The rear half of a cylindrical servo drive holds a brake and an encoder, and needs a cover that keeps oil mist out. Measure from the seam with the front half.

- Front half: 86 mm outside, with a sealing ring in its face between 80 and 84 mm diameter. A centring plate, 77.9 x 8 mm, stands out of it.
- End cap: 80.8 mm across, 11 mm thick, with an O-ring on its rim and a 0.5 mm chamfer; inner face at 125 mm.
- Two M5 screws on a 68 mm circle run from cap to front half inside the cover, and clamp it with about 5 kN each.
- A terminal box sits on the right-hand side, seen from the rear, on the axis's level. It needs an 8 mm wire hole at 48 mm, an M3 thread at 61 mm, and M3 threads at 38.5 mm (9.5 mm below the line) and 69.5 mm (9.5 mm above).
- Volume: 120 a year.

A plain round cover, clamped end to end, is best turned from 6061 tube. It needs no flange, because the long screws run inside it.

The outside is 86 mm, flush with the front half, and the bore is 78 mm. The 4 mm wall has three jobs. Its front end covers the sealing ring, its bore fits over the centring plate with 0.1 mm of play, and it is thick enough for the terminal box's M3 threads.

At the rear the bore opens to 81 mm for 11 mm. The cap's O-ring seals there, and the cap bears on the step. Allowing for the cap's chamfer, the contact is 223 mm², so 10 kN gives 45 MPa, well within the alloy's strength. The wall left round the cap is 2.5 mm. A 1 mm chamfer at the mouth leads the O-ring in.

The tube is 136 mm long, so the cap finishes level with its end. The four side holes are drilled straight through the wall.

The part in OpenSCAD (millimetres):

```openscad
// Drive tube. z = 0 is the seam, and z runs to the rear; x points down, and the terminal box sits toward +y.

$fn = 96;

SIDES = [-1, 1];
LEAD_IN = 0.5;
EDGE = 0.3;
DRIVE_D = 86;
DRIVE_SEAM = 118;
DRIVE_END = 254;
DRIVE_WALL = 4;
DRIVE_CAP_D = 81;
DRIVE_CAP_T = 11;
SMALL_BOX_SCREW = 3;
SMALL_BOX_AT = [9.5, 15.5];
SMALL_BOX_WIRE_Y = -6;
SMALL_BOX_STRIP_Y = 7;
SMALL_BOX_Z = [32, 172];
WIRE_HOLE = 8;

bore = DRIVE_D - 2 * DRIVE_WALL;
length = DRIVE_END - DRIVE_SEAM;

// Where a terminal box stands on its shell, in the shell's coordinates.
module box_seat(angle, z) {
    rotate([0, 0, angle])
        translate([DRIVE_D / 2, 0, z])
            rotate([90, 0, 90])
                children();
}

module drilled(d, depth) {
    translate([0, 0, -depth])
        cylinder(d = d, h = depth + 1);
}

// Where a terminal box is screwed to its shell.
module wire_and_screw_holes(angle, z, depth) {
    box_seat(angle, z) {
        translate([0, SMALL_BOX_WIRE_Y, 0])
            drilled(WIRE_HOLE, depth);
        for (side = SIDES)
            translate(side * SMALL_BOX_AT)
                drilled(SMALL_BOX_SCREW, depth);
        translate([0, SMALL_BOX_STRIP_Y, 0])
            drilled(3, depth);
    }
}

module tube() {
    rotate_extrude($fn = 360)
        polygon([
            [DRIVE_D / 2 - EDGE, 0],
            [DRIVE_D / 2, EDGE],
            [DRIVE_D / 2, length - 0.8],
            [DRIVE_D / 2 - 0.8, length],
            [DRIVE_CAP_D / 2 + 1, length],
            [DRIVE_CAP_D / 2, length - 1],
            [DRIVE_CAP_D / 2, length - DRIVE_CAP_T],
            [bore / 2, length - DRIVE_CAP_T],
            [bore / 2, LEAD_IN],
            [bore / 2 + LEAD_IN, 0]
        ]);
}

difference() {
    tube();
    wire_and_screw_holes(90, SMALL_BOX_Z[1] - DRIVE_SEAM, DRIVE_D / 4);
}
```
